The lid of a servo motor's terminal box. It carries both field cables, so it comes off with them attached.

Datum: middle of the joint, y to the rear, z up.
- Base: 54 × 81 mm, M3 screws at (±23.7, ±37), sponge gasket between. The lid stands on four bare metal pads round the screws, which earth it.
- Terminals rise to z = 19.6 mm. Height limit z = 41 mm.
- Cables enter from the rear at z = 16.5 mm: power, 11.3 to 12.6 mm, at x = -9.6; feedback, 8 to 9 mm, at x = 9.6.
- A cable entry piece seals on a flat rear face at y = 34 mm, with M3 screws at x = 0, z = 13 and 20 mm, reaching 4.4 mm in.
- A steel bar, 29 × 8 mm, is drawn up by an M3 screw at (0, 24.3) to z = 10.5 mm. It must press both cables' folded-back screens, 0.6 mm more across, against earthed metal.
- IP65, up to 115 °C; 5,000 a year.

The lid needs thin walls, screw pillars and cable seats in one earthed piece, so it is die-cast in A380. Joint and rear face are milled for the gaskets.

A rim 5 mm high takes the four screws, and the hood above is hollowed round their heads so that a key reaches them. The roof is 27.5 mm high outside and 24.9 mm inside, 5.3 mm above the terminals. The front slopes, and the roof has a shallow panel; neither serves the wiring.

A rib across the inside has one round seat for each cable and stays unpainted, as does the joint, where the base's pads earth the lid. The power seat's top is 11.5 mm above the bar. The smallest cable with its screen measures 11.9 mm, so even that is nipped by 0.4 mm; the feedback seat is set alike. Larger cables are squeezed more.

A pillar in the middle, joined to the rear wall, takes the entry piece's two threads and the bar's screw. Most walls lean by 1.5° for the die.

The model, in CadQuery:

```python
"""Box lid."""

import math
import cadquery as cq

STOCK = 0.5  # left on die castings where they are machined
CAST_ROUND = 0.6  # inside corners of die castings
CLEARANCE = {2.5: 2.7, 3: 3.4, 4: 4.5}  # ISO 273 holes by screw size
PITCH = {2.5: 0.45, 3: 0.5, 4: 0.7}
BOX_WIDE, BOX_LONG, BOX_ROUND, BOX_DRAFT = 54, 81, 1.5, 1.5
LID_SCREW_X = 23.7
LID_SCREW_Y = 37
LID_RIM, LID_HIGH, LID_FRONT, LID_BACK, LID_WALL = 5, 27.5, -40.2, 34, 2.3
HOOD_WIDE, HOOD_EAVE, ROOF_WIDE, HOOD_ROUND = 48.4, 23.8, 42, 1
NOSE_HIGH, NOSE_END = 13, -16
RELIEF_X, RELIEF_Y, RELIEF_R = 18.5, -31, 3.6  # room for the lid's screws
PANEL, PANEL_AT, PANEL_DEEP = (24, 39), 9.5, 0.6
ROOM_X, ROOM_FRONT, ROOM_BACK = 21.8, -37, 31.5  # inside of the box
ROOM_FRONT_NOTCH, ROOM_BACK_NOTCH = (16.2, -28.7), 3.5
PILLAR_WIDE, PILLAR_FRONT, PILLAR_FOOT = 6.6, 28, 8  # takes the entry piece's screws and clocks the screen clamp
CABLE_SIZES, BRAID = [(11.3, 12.6), (8, 9)], 0.6
SCREEN_Y = 24.3
SCREEN_SEAT = 10.5
SCREEN_NIP = 0.4
CRADLE_WIDE, CRADLE_FOOT = 3.5, 17
ENTRY_HEIGHT = 16.5
CABLE_X, CABLE_WAY, ENTRY_SCREW_Y = 9.6, 13, 3.5
CABLE_HOLES = [largest + 0.4 for _, largest in CABLE_SIZES]  # diameters of the cable seats
ENTRY_TAP, SCREEN_TAP = (3, 5.3, 6.1), (3, 9, 10)


def corners(x, y):
    return [(x, y), (-x, y), (-x, -y), (x, -y)]


def mirrored(half):
    """A symmetric outline from its right half, listed upward."""
    return half + [(-x, y) for x, y in reversed(half)]


def lean(depth, degrees):
    return depth * math.tan(math.radians(degrees))


LID_SCREWS = corners(LID_SCREW_X, LID_SCREW_Y)
CABLES = [(CABLE_X, 0), (-CABLE_X, 0)]
ENTRY_SCREWS = [(0, ENTRY_SCREW_Y), (0, -ENTRY_SCREW_Y)]


def turned(points):
    """A body of revolution about z from (diameter, z) points."""
    return cq.Workplane("XZ").polyline([(d / 2, z) for d, z in points]).close().revolve(360, (0, 0, 0), (0, 1, 0))


def rounded(wide, long, radius, places=((0, 0),)):
    """Rectangles with rounded corners, centred on the places."""
    return cq.Sketch().push(places).rect(wide, long).reset().vertices().fillet(radius)


def drafted(profile, z, amount, angle):
    """The profile extruded from height z, its sides leaning in by the draft angle."""
    return cq.Workplane("XY", origin=(0, 0, z)).placeSketch(profile).extrude(amount, taper=angle)


def prism(plane, points):
    """An outline drawn right through a piece."""
    return cq.Workplane(plane).polyline(points).close().extrude(BOX_LONG, both=True)


def tapped(plane, places, tap):
    """Blind tapped holes that go in against the plane's normal, each with the room that its tap drill leaves."""
    d, thread, drilled = tap
    core = d - PITCH[d]
    hole = turned([(0, 0), (d, 0), (d, -thread), (core, -thread), (core, -drilled), (0, -drilled - 0.18 * core)]).val()
    return cq.Workplane(plane).pushPoints(places).eachpoint(lambda place: hole.moved(place), True)


def box_room(radius=1.5):
    """The opening that base, gasket and lid share, drawn in at the corners past the lid's screws."""
    x, y = ROOM_FRONT_NOTCH
    points = mirrored([(x, ROOM_FRONT), (x, y), (ROOM_X, y), (ROOM_X, ROOM_BACK - ROOM_BACK_NOTCH), (ROOM_X - ROOM_BACK_NOTCH, ROOM_BACK)])
    return cq.Sketch().polygon(points + points[:1]).vertices().fillet(radius)


def lid_hood():
    """The hood on the lid's rim: flared skirt, chamfered roof, sloping nose, and reliefs for the screws."""
    skirt, side, tall = BOX_WIDE / 2 - lean(LID_RIM + STOCK, BOX_DRAFT), HOOD_WIDE / 2, LID_HIGH - LID_RIM
    eave = side - lean(HOOD_EAVE - NOSE_HIGH, BOX_DRAFT)
    back = LID_BACK + STOCK
    spread = lean(tall, BOX_DRAFT)
    front_reliefs = [(way * (RELIEF_X - spread + 10), RELIEF_Y + spread - 10) for way in (-1, 1)]
    back_reliefs = [(way * (LID_SCREW_X - RELIEF_R - spread + 10), LID_SCREW_Y - RELIEF_R - spread + 10) for way in (-1, 1)]
    return (
        prism("XZ", mirrored([(skirt, LID_RIM), (side, NOSE_HIGH), (eave, HOOD_EAVE), (ROOF_WIDE / 2, LID_HIGH)]))
        .intersect(prism("YZ", [(LID_FRONT, LID_RIM), (LID_FRONT + lean(NOSE_HIGH - LID_RIM, BOX_DRAFT), NOSE_HIGH), (NOSE_END, LID_HIGH),
                                (back - STOCK / 2, LID_HIGH), (back - STOCK / 2 + lean(tall, 1), LID_RIM)]))
        .edges()
        .filter(lambda edge: edge.Center().z > NOSE_HIGH - HOOD_ROUND and edge.Center().y < LID_BACK)
        .fillet(HOOD_ROUND)
        .cut(drafted(rounded(20, 20, RELIEF_R, front_reliefs), LID_HIGH, -tall, BOX_DRAFT))
        .cut(drafted(rounded(20, 20, RELIEF_R + spread, back_reliefs), LID_HIGH, -tall, BOX_DRAFT))
        .cut(drafted(rounded(*PANEL, 0.8, [(0, PANEL_AT)]), LID_HIGH, -PANEL_DEEP, 15))
    )


def lid_room():
    """The inside of the lid."""
    roof, slope = LID_HIGH - LID_WALL - PANEL_DEEP / 2, (LID_HIGH - NOSE_HIGH) / (NOSE_END - LID_FRONT)
    nose = NOSE_HIGH - LID_WALL * math.hypot(1, slope)
    room = (
        drafted(box_room(), -STOCK, roof + STOCK, BOX_DRAFT)
        .intersect(prism("YZ", [(LID_FRONT, -STOCK), (LID_FRONT, nose), (LID_FRONT + (LID_HIGH - nose) / slope, LID_HIGH), (LID_BACK, LID_HIGH), (LID_BACK, -STOCK)]))
        .intersect(prism("XZ", mirrored([(BOX_WIDE / 2, -STOCK), (BOX_WIDE / 2, roof - 8), (BOX_WIDE / 2 - 9, roof + 1)])))
        .faces()
        .filter(lambda face: face.normalAt().z > 0.3)
        .edges()
        .fillet(CAST_ROUND)
    )
    for front, foot in ((PILLAR_FRONT, PILLAR_FOOT), (SCREEN_Y - PILLAR_WIDE / 2, SCREEN_SEAT)):
        pillar = rounded(PILLAR_WIDE, LID_BACK + 2 - front, 1.5, [(0, (LID_BACK + 2 + front) / 2)])
        room = room.cut(drafted(pillar, roof, foot - roof, 2))
    return room.cut(cradles(roof))


def cradles(roof):
    """A rib across the lid, with a seat for each cable; the clamp nips even the smallest."""
    root = cq.Sketch().push([(0, SCREEN_Y)]).rect(BOX_WIDE, CRADLE_WIDE)
    rib = drafted(root, roof, CRADLE_FOOT - roof, 3.5)
    for (x, _), (smallest, _), d in zip(CABLES, CABLE_SIZES, CABLE_HOLES):
        seat = (
            cq.Workplane("XZ", origin=(0, SCREEN_Y, 0))
            .center(-x, SCREEN_SEAT + smallest + BRAID - SCREEN_NIP - d / 2)
            .circle(d / 2)
            .extrude(CRADLE_WIDE, both=True)
        )
        rib = rib.cut(seat)
    return rib


def box_lid_casting():
    rim = rounded(BOX_WIDE, BOX_LONG, BOX_ROUND)
    return drafted(rim, -STOCK, LID_RIM + STOCK, BOX_DRAFT).union(lid_hood()).cut(lid_room())


back = cq.Plane(origin=(0, LID_BACK, ENTRY_HEIGHT), xDir=(-1, 0, 0), normal=(0, 1, 0))
screen = cq.Plane(origin=(0, SCREEN_Y, SCREEN_SEAT), xDir=(1, 0, 0), normal=(0, 0, -1))

# machined off the rim
stock = cq.Workplane("XY", origin=(0, 0, -STOCK)).box(2 * BOX_WIDE, 2 * BOX_LONG, 2 * STOCK)
# seat of the entry piece
seat = cq.Workplane("XY", origin=(0, LID_BACK, LID_RIM)).box(BOX_WIDE, BOX_LONG, LID_HIGH, centered=(True, False, False))
screw_holes = cq.Workplane("XY").pushPoints(LID_SCREWS).circle(CLEARANCE[3] / 2).extrude(LID_HIGH, both=True)
# ways for the field cables
ways = cq.Workplane(back).pushPoints(CABLES).circle(CABLE_WAY / 2).extrude(ROOM_BACK - LID_BACK - 1.5)

result = (
    box_lid_casting()
    .cut(stock)
    .cut(seat)
    .cut(screw_holes)
    .cut(ways)
    .cut(tapped(back, ENTRY_SCREWS, ENTRY_TAP))
    .cut(tapped(screen, [(0, 0)], SCREEN_TAP))
)
```
